This housing turns with a camera head round a standing spindle and holds the tilt motor's stator. Distances run along the tilt axis from the lens axis toward the arm.
- Head's cradle: flat face at 29 mm, three M3 clearance holes at radius 31, 120° apart, one on top.
- Stator: 50 mm across, from 33.5 to 41.5; windings 46.8 across, from 29.5 to 45.5.
- Two bearings 15 x 24 x 5, at 44 to 49 and 53 to 58.
- Code ring 39 x 27 x 1.5, outer face at 58, with a 3.2 mm notch that must point up.
- Stop lugs on the arm, mean radius 21.7, begin at 56.2; the arm's own face lies at 60.4. With the head level, their pads lie 40° forward of the top and 100° behind it, and must stop the head at 33° down and 93° up.
- The shell leaves radius 35.7 up to 45, narrowing to 23.7 from 50 on.
- Load: 100 N down at the lens axis; motor torque 0.18 N m.
- Make 4,000 a year.

The hand's load overhangs both bearings. Over their 9 mm spacing the inner one takes 100 x 55.5 / 9 = 617 N and the outer one 517 N. The housing turns under that load, so both outer rings are pressed in, or they would creep.

I cast it in A380 as a pot with a tube on its end, parted at the rim. The rim, the stator's bore and the seats of the bearings and the code ring are then machined. The walls are about 2.5 mm round the stator and the bearings, but only 1.5 mm where the code ring sits round the outer bearing. A 4 mm shoulder between the bearings locates both.

Three ears with M3 threads meet the cradle at radius 31. On top, a cast finger 14° wide reaches to 59.5 mm, far enough to meet the arm's lugs and 0.9 mm short of the arm. A 3 mm key beside it enters the ring's notch, so the ring fits at one angle only.

The part in CadQuery (millimetres):

```python
"""Tilt housing. z runs along the tilt axis from the lens axis toward the arm, and -y points up."""

import math
import cadquery as cq

PITCH = {2: 0.4, 2.2: 0.98, 3: 0.5}
TILT_MOTOR_OD, TILT_MOTOR_STACK, TILT_MOTOR_RIM = 50, 8, 1.6
STATOR_BOND = 0.05
SEAT_TIGHT = 0.015
TILT_BEARING_OD, TILT_BEARING_WIDTH = 24, 5
TILT_RING = (27, 39)
RING_T = 1.5
RING_KEY_R = 18
RING_KEY_W = 3
LEAD = 0.3  # lead-in chamfer
POT_RIM, POT_FLOOR, POT_END, POT_R, EAR_R, EAR_AT, EAR_D, EAR_END, EAR_THREAD = 29, 46, 48, 27.5, 31, (30, 150, 270), 6.2, 38, 5.5
TILT_STATOR_Y, TILT_INNER_Y, TILT_OUTER_Y, TILT_TUBE_D, TILT_SHOULDER_D = 33.5, 44, 53, 29, 21
FINGER_R, FINGER_HALF, FINGER_END = (20.1, 23.2), 7, 59.5


def tan(degrees):
    return math.tan(math.radians(degrees))


def polar(r, degrees):
    return (r * math.cos(math.radians(degrees)), r * math.sin(math.radians(degrees)))


def turned(corners):
    """A body of revolution from its (radius, height) profile."""
    return cq.Workplane("XZ").polyline(corners).close().revolve(360, (0, 0, 0), (0, 1, 0))


def peg(d, start, end, draft=1.0):
    """A boss or core pin, d across at its tip (end), that widens toward its root (start)."""
    return turned([(0, start), (d / 2 + abs(end - start) * tan(draft), start), (d / 2, end), (0, end)])


def rib(x0, x1, t, start, end, draft=1.0):
    """A rib or pad from x0 to x1, t thick at its tip (end), that widens toward its root (start)."""
    grow = 2 * abs(end - start) * tan(draft)
    return (
        cq.Workplane("XY", origin=((x0 + x1) / 2, 0, start))
        .rect(abs(x1 - x0) + grow, t + grow)
        .workplane(offset=end - start)
        .rect(abs(x1 - x0), t)
        .loft(ruled=True)
    )


def tapped_hole(d, mouth, depth):
    """A blind thread from the height mouth (a negative depth runs down), with its drilled hole and point."""
    core, way = (d - PITCH[d]) / 2, math.copysign(1, depth)
    drilled = mouth + depth + way * 3 * PITCH[d]
    return turned([(0, mouth), (d / 2, mouth), (d / 2, mouth + depth), (core, mouth + depth), (core, drilled), (0, drilled + way * core * tan(20))])


def sector(radii, start, end, z):
    """The outline of a piece of a ring, between two angles, at the height z."""
    inner, outer = radii
    middle = (start + end) / 2
    return (
        cq.Workplane("XY", origin=(0, 0, z))
        .moveTo(*polar(inner, start))
        .lineTo(*polar(outer, start))
        .threePointArc(polar(outer, middle), polar(outer, end))
        .lineTo(*polar(inner, end))
        .threePointArc(polar(inner, middle), polar(inner, start))
        .close()
        .val()
    )


def arc_lug(radii, start, end, root, tip):
    """A piece of a ring that widens by a degree all round from its tip to its root."""
    (inner, outer), grow = radii, abs(tip - root) * tan(1)
    turn = math.degrees(2 * grow / (inner + outer))
    lug = cq.Solid.makeLoft([sector((inner - grow, outer + grow), start - turn, end + turn, root), sector(radii, start, end, tip)], True)
    return cq.Workplane(obj=lug)


STOCK = 0.4  # left on a die casting's faces that are machined


def bored_seat(d, mouth, floor):
    """A bore with a lead-in at its mouth."""
    lead = math.copysign(LEAD, floor - mouth)
    return turned([(0, mouth), (d / 2 + LEAD, mouth), (d / 2, mouth + lead), (d / 2, floor), (0, floor)])


TILT_TUBE_END = TILT_OUTER_Y + TILT_BEARING_WIDTH
TILT_SHOULDER_Y = TILT_INNER_Y + TILT_BEARING_WIDTH
EARS = [polar(EAR_R, angle) for angle in EAR_AT]


def tilt_housing_casting():
    seat, stator, room, tube = TILT_BEARING_OD / 2 - STOCK, TILT_MOTOR_OD / 2 - STOCK, TILT_MOTOR_OD / 2 - TILT_MOTOR_RIM + 1, TILT_TUBE_D / 2
    rim, shoulder = POT_RIM - STOCK, TILT_STATOR_Y + TILT_MOTOR_STACK - STOCK
    inner, outer, waist = TILT_SHOULDER_Y - STOCK, TILT_OUTER_Y + STOCK, TILT_SHOULDER_D / 2
    axis = ((0, 0, 0), (0, 0, 1))
    housing = turned([(0, rim), (POT_R + 0.2, rim), (POT_R - 0.3, POT_END - 2), (POT_R - 2.3, POT_END), (tube + 1.2, POT_END), (tube + 0.2, POT_END + 1), (tube, TILT_TUBE_END), (0, TILT_TUBE_END)])
    for angle, (x, y) in zip(EAR_AT, EARS):
        housing = housing.union(peg(EAR_D, rim, EAR_END, 1.5).translate((x, y, 0)))
        housing = housing.union(rib(POT_R - 1, EAR_R, 4, rim, EAR_END - 1, 1.5).rotate(*axis, angle))
    return (
        housing
        .union(arc_lug(FINGER_R, -90 - FINGER_HALF, -90 + FINGER_HALF, POT_END - 1, FINGER_END))  # the stop finger, on top
        .union(rib(tube - 1, FINGER_R[0] + 1, 4, POT_END - 1, TILT_TUBE_END - RING_T - 1, 1).rotate(*axis, -90))
        .union(rib(RING_KEY_R, FINGER_R[0] + 1, RING_KEY_W, TILT_TUBE_END - RING_T - 2, TILT_TUBE_END, 1).rotate(*axis, -90))  # it clocks the code ring
        .cut(turned([(0, rim), (stator + 0.1, rim), (stator - 0.25, shoulder), (room - 0.2, shoulder), (room - 0.4, POT_FLOOR - 0.6), (room - 1, POT_FLOOR),
                     (tube + 0.9, POT_FLOOR), (tube + 0.1, POT_FLOOR - 0.8), (tube, TILT_INNER_Y), (seat, TILT_INNER_Y), (seat - 0.25, inner), (waist, inner),
                     (waist, outer), (seat - 0.2, outer), (seat, TILT_TUBE_END), (0, TILT_TUBE_END)]))
    )


# the rim is faced off
housing = tilt_housing_casting().cut(cq.Workplane("XY", origin=(0, 0, POT_RIM)).circle(2 * POT_R).extrude(-1))
for x, y in EARS:
    housing = housing.cut(tapped_hole(3, POT_RIM, EAR_THREAD).translate((x, y, 0)))
housing = (
    housing
    .cut(bored_seat(TILT_MOTOR_OD + STATOR_BOND, POT_RIM, TILT_STATOR_Y + TILT_MOTOR_STACK))
    .cut(bored_seat(TILT_BEARING_OD - SEAT_TIGHT, TILT_INNER_Y, TILT_SHOULDER_Y))
    .cut(bored_seat(TILT_BEARING_OD - SEAT_TIGHT, TILT_TUBE_END, TILT_OUTER_Y))
)
# the code ring's seat
ring_seat = (
    cq.Workplane("XY", origin=(0, 0, TILT_TUBE_END - RING_T))
    .circle((TILT_TUBE_D + 2) / 2)
    .circle((TILT_RING[0] - STATOR_BOND) / 2)
    .extrude(RING_T)
)

result = housing.cut(ring_seat)
```
